Each wheel axle of a skid-steered robot runs in a housing that goes into the hull from outside. 800 a year.

Datum: the hull's outer face, z = 0, outward positive, on the wheel's axis.
- Hull: a 104 mm bore from z = −15 to −3, with a 115 mm hole in front of it for an O-ring of 104 × 4 mm. Six M12 threads on 140 mm.
- Inner support: a 104.3 mm bore from z = −137 to −129. Retaining compound fills the play round the housing.
- Two taper roller bearing cups, 90 mm outside and 17 mm wide, their backs toward each other at z = −33.75 and −122.2.
- Shaft seals, 90 × 8 mm, at z = −9 to −1 and −153 to −145.
- The turning hub's stud heads begin at z = 20.
- Wheel load 5.6 kN at z = 162, with 3.3 kN sideways 375 mm below the axis.
- Mud and water; greased in service.

Cut from bar, this would start as 27 kg and end near 3.3 kg. At 800 a year a pattern pays, so it is sand-cast in ductile iron round one core and then turned.

A 165 mm flange takes the six bolts. It is 9 mm thick, so an M12 head ends at z = 16.5, clear of the studs. The flange also presses the 4 mm O-ring into the 3 mm deep groove.

The barrel is turned to 103.94 mm only in two bands, where hull and inner support hold it. Between them it stays as cast, at 98 mm. The inner cup sits within its support and the outer one just behind the hull's bore, so the wheel's moment passes almost straight through.

Both cup seats are 89.97 mm for a press fit, and run out to the ends so that the seals share them. The 82 mm bore between them leaves shoulders for the cups. One M6 thread at z = −65 takes a grease nipple.

CAD program (build123d, mm):

```python
"""Housing."""

import math
from build123d import *

def sin(degrees):
    return math.sin(math.radians(degrees))


def cos(degrees):
    return math.cos(math.radians(degrees))


HULL_U = 410
BEARING_T = 21.75
OUTER_CONE_U, INNER_CONE_U, END_PLAY = 398, 266, 0.05
OUTER_CUP_U, INNER_CUP_U = OUTER_CONE_U - BEARING_T, INNER_CONE_U + BEARING_T + END_PLAY
HOUSING_U, HOUSING_D, HOUSING_PLAY, BARREL_D, HOUSING_BORE, CUP_SEAT_D = 256, 104, 0.06, 98, 82, 89.97
HOUSING_FLANGE_D = 165
HOUSING_FLANGE_T = 9
HOUSING_BOLTS = 6
HOUSING_PCD = 140
NIPPLE_U = 345
ABOVE = (Align.CENTER, Align.CENTER, Align.MIN)


def outline(points, mode=Mode.ADD):
    """A polygon in the open sketch; a third number rounds that corner."""
    if sum(a[0] * b[1] - a[1] * b[0] for a, b in zip(points, [*points[1:], points[0]])) < 0:
        points = points[::-1]
    face = Face(Wire.make_polygon([(p[0], p[1], 0) for p in points]))
    for p in points:
        if len(p) > 2:
            face = face.fillet_2d(p[2], [face.vertices().sort_by_distance((p[0], p[1], 0))[0]])
    add(face, mode=mode)


def on_circle(d, count, first=0):
    return [(d / 2 * cos(first + 360 * k / count), d / 2 * sin(first + 360 * k / count)) for k in range(count)]


def rounds(d, low, high, points=((0, 0),), mode=Mode.ADD):
    """Upright cylinders in the open part."""
    with Locations(*[(x, y, low) for x, y in points]):
        Cylinder(d / 2, high - low, align=ABOVE, mode=mode)


def bores(d, low, high, points=((0, 0),)):
    rounds(d, low, high, points, Mode.SUBTRACT)


def rod(d, start, end, mode=Mode.ADD):
    way = Vector(end) - Vector(start)
    add(Solid.make_cylinder(d / 2, way.length, Plane(start, z_dir=way)), mode=mode)


def section(profile):
    """Half section (radius, z) of a round piece."""
    with BuildSketch(Plane.XZ) as half:
        outline(profile)
    return half.sketch


def from_u(profile, origin):
    return [(d / 2, u - origin, *radius) for d, u, *radius in profile]


HOUSING_END_U, BAND_D = HULL_U + HOUSING_FLANGE_T, HOUSING_D - HOUSING_PLAY
HOUSING_BARREL = [(BAND_D, HOUSING_U + 40), (BARREL_D, HOUSING_U + 46), (BARREL_D, HULL_U - 26), (BAND_D, HULL_U - 20)]  # as cast between the turned bands
HOUSING_FLANGE = [(HOUSING_FLANGE_D - 2, HOUSING_END_U), (HOUSING_FLANGE_D, HOUSING_END_U - 1), (HOUSING_FLANGE_D, HULL_U)]
OUTER_SEAT = [(CUP_SEAT_D + 2, HOUSING_END_U), (CUP_SEAT_D, HOUSING_END_U - 2), (CUP_SEAT_D, OUTER_CUP_U), (HOUSING_BORE, OUTER_CUP_U)]
INNER_SEAT = [(CUP_SEAT_D + 2, HOUSING_U), (CUP_SEAT_D, HOUSING_U + 1), (CUP_SEAT_D, INNER_CUP_U), (HOUSING_BORE, INNER_CUP_U)]

outside = [(BAND_D - 2, HOUSING_U), (BAND_D, HOUSING_U + 1), *HOUSING_BARREL, (BAND_D, HULL_U), *HOUSING_FLANGE[::-1]]
with BuildPart() as housing:
    revolve(section(from_u(outside + OUTER_SEAT + INNER_SEAT[::-1], HULL_U)), Axis.Z)
    bores(13.5, 0, HOUSING_FLANGE_T, on_circle(HOUSING_PCD, HOUSING_BOLTS))
    rod(6, (0, 0, NIPPLE_U - HULL_U), (BARREL_D, 0, NIPPLE_U - HULL_U), Mode.SUBTRACT)

result = housing.part
```
